As a drone's spray tank empties, air has to get in, and no liquid may splash out. This part sits in a small threaded neck on the tank's top and holds a bought rubber valve.
- Neck: bore 10.5 mm; its shoulder lies 8.5 mm below its rim.
- A flat gasket, 14.2 x 10.2 mm, lies on the rim and is squeezed to 0.8 mm.
- A union nut presses the part down. Inside its thread it measures 14.5 mm, its roof has an 11.5 mm hole, and it reaches 13.5 mm below the roof's underside.
- Valve: 6 mm seat, 7 mm long, opening into the tank at 10 mbar and out of it at 150 mbar.
- Air flow: 0.8 l/min.
- Free height above the gasket: 31 mm.
- Must resist crop chemicals and be easy to pick out with wet gloves.
- 500 a year.

Acetal stands up to most crop chemicals and turns cleanly, and at 500 a year a mould isn't worth cutting.

A 10 mm spigot centres the part in the neck, and a 14.2 mm flange covers the gasket. The flange is 4.5 mm thick for a reason: the nut's mouth then stops 0.3 mm above the neck's shoulder. Below 4.2 mm it would touch there first and keep the gasket from its full squeeze.

The valve is pushed into a 6 mm seat, 7 mm deep, from the spigot's end, with 2 mm of wall round it. Above it a 3 mm passage narrows to a 1 mm hole at the top, which keeps dirt out. At 0.8 l/min air passes that hole at 17 m/s and loses about 5 mbar, less than the valve itself needs.

Above the flange a 6 mm stalk widens to an 11 mm knob for the fingers. The knob still passes through the nut's 11.5 mm hole.

The model, in CadQuery:

```python
"""Breather."""

import cadquery as cq

PORT_FLANGE = 4.5
BREATHER = [(4.4, -8), (5, -7.4), (5, 0), (7.1, 0), (7.1, PORT_FLANGE), (3, PORT_FLANGE), (3, 9.5), (5.5, 14), (5.5, 15.5)]
BREATHER_BORE, BREATHER_JET, BREATHER_STEP = 3, 1, 9.5
VENT_D, VENT_L = 6, 7  # a rubber valve in the breather lets air in, holds liquid back and relieves pressure by itself; the knob only serves to pick the part out
MOUTH = 0.3


def filled(outline):
    """A round piece that is solid from its outline, as (radius, height), to the axis."""
    points = [(0, outline[0][1]), *outline, (0, outline[-1][1])]
    return cq.Workplane("XZ").polyline(points).close().revolve(360, (0, 0, 0), (0, 1, 0))


bore = filled([(BREATHER_BORE / 2, BREATHER[0][1]), (BREATHER_BORE / 2, BREATHER_STEP - 0.6), (BREATHER_JET / 2, BREATHER_STEP)])

result = (
    filled(BREATHER)
    .faces(">Z").workplane().hole(BREATHER_JET)
    .cut(bore)
    .faces("<Z").workplane().cskHole(VENT_D, VENT_D + 2 * MOUTH, 90, depth=VENT_L)
)
```
